Please design the first gear of a small planetary gearbox in a toy. It sits on the motor shaft and drives three acetal planets of 18 teeth, module 0.4, 20 degree pressure angle, on a 6.0 mm orbit radius. The planets' tips stand 0.35 mm over their pitch circle. The ring has 48 teeth.

The steel shaft is 2.0 mm across with a flat 0.5 mm from its axis. Taking the fixed plate below the gears as zero, the flat starts just under it, the planets' teeth span z = 0.1 to 2.8, and the turning carrier above begins at z = 3.2. The shaft runs on into that carrier.

Speed is about 7,400 rpm. Torque is 2 mN m rated and 3.0 mN m when the toy is held still. The teeth get a little grease. The planets are dropped in first, and the gear must slide into mesh with them. Quantity: 50,000 a year.

The ring and planets leave 48 - 2 x 18 = 12 teeth for the sun, with a 4.8 mm pitch circle, which matches the 6.0 mm orbit. At 3.0 mN m each planet takes 3.0 / 3 / 2.4 = 0.42 N, so a moulded plastic tooth is ample. I choose PA6: it is tough enough to be pressed on steel, and it runs against acetal as an unlike material.

The bore is D-shaped, 1.95 mm across on the 2.0 mm shaft. The flat carries the torque, so the press fit only has to keep the gear from creeping along. Between bore and tooth roots there is 0.9 mm of wall.

The gear is 2.7 mm wide, like the planets' teeth, and leaves 0.4 mm under the carrier for the remains of the gate on its upper face. All tooth ends are chamfered 0.4 mm so they find their gaps. The tooth flanks lie in one mould plate and draw out along the axis. The chamfers at the mouth of that plate would lock the gear in, so the facing plate forms them, and the two plates meet on the cone of these chamfers.

The model, in CadQuery:

```python
"""Sun gear. z = 0 is its lower face, 0.1 mm above the fixed plate."""

import math
import cadquery as cq

PRESSURE_ANGLE = 20
ROTOR_D = 2
ROTOR_FLAT = 0.5
MODULE = 0.4
SUN_TEETH = 12
DEDENDUM = 0.5
BACKLASH = 0.08
TOOTH_LEAD = 0.4  # the ends of all teeth are chamfered, to slide into mesh
PLANET_T = 3
GEAR_W = PLANET_T - 0.3  # leaves room for the gate on the upper face
PRESS = 0.05
SIDES = (-1, 1)


def polar(radius, degrees):
    return radius * math.cos(math.radians(degrees)), radius * math.sin(math.radians(degrees))


def half_tooth(radius, pitch_radius, thickness):
    """Half the angle, in degrees, that an involute tooth spans at this radius."""
    involute = lambda angle: math.tan(angle) - angle
    pressure = math.radians(PRESSURE_ANGLE)
    base = pitch_radius * math.cos(pressure)
    return math.degrees(thickness / 2 / pitch_radius + involute(pressure) - involute(math.acos(min(base / radius, 1))))


def spur(teeth, tip, root, backlash):
    """Outline of an involute gear with a tooth on +x and its root below the base circle."""
    pitch_r = MODULE * teeth / 2
    foot = pitch_r * math.cos(math.radians(PRESSURE_ANGLE))
    radii = (foot, (foot + pitch_r + tip) / 2, pitch_r + tip)
    flank = [(r, half_tooth(r, pitch_r, math.pi * MODULE / 2 - backlash / 2)) for r in radii]
    outline = cq.Workplane("XY").moveTo(*polar(foot, -flank[0][1]))
    for k in range(teeth):
        middle, following = 360 * k / teeth, 360 * (k + 1) / teeth
        rising, falling = ([polar(r, middle + side * half) for r, half in flank] for side in SIDES)
        outline = (
            outline.threePointArc(rising[1], rising[2])
            .lineTo(*falling[2])
            .threePointArc(falling[1], falling[0])
            .lineTo(*polar(pitch_r - root, middle + flank[0][1]))
            .lineTo(*polar(pitch_r - root, following - flank[0][1]))
            .lineTo(*polar(foot, following - flank[0][1]))
        )
    return outline.close()


def toothed(teeth, tip, width, ends=(0, 1)):
    """A spur gear up from z = 0, with its teeth chamfered at the lower (0) and upper (1) end."""
    root, outside = MODULE * teeth / 2 - DEDENDUM - 0.05, MODULE * teeth / 2 + tip + 0.05
    gear = spur(teeth, tip, DEDENDUM, BACKLASH).extrude(width)
    for end in ends:
        gear = gear.cut(
            cq.Workplane("XZ")
            .polyline([(root, end * width), (outside, end * width), (outside, abs(end * width - TOOTH_LEAD))])
            .close()
            .revolve(360, (0, 0, 0), (0, 1, 0))
        )
    return gear


bore_r = (ROTOR_D - PRESS) / 2
flat_y = math.sqrt(bore_r**2 - ROTOR_FLAT**2)
bore = (
    cq.Workplane("XY")
    .moveTo(ROTOR_FLAT, flat_y)
    .threePointArc((-bore_r, 0), (ROTOR_FLAT, -flat_y))
    .close()
    .extrude(GEAR_W)
)

result = toothed(SUN_TEETH, MODULE, GEAR_W).cut(bore)
```
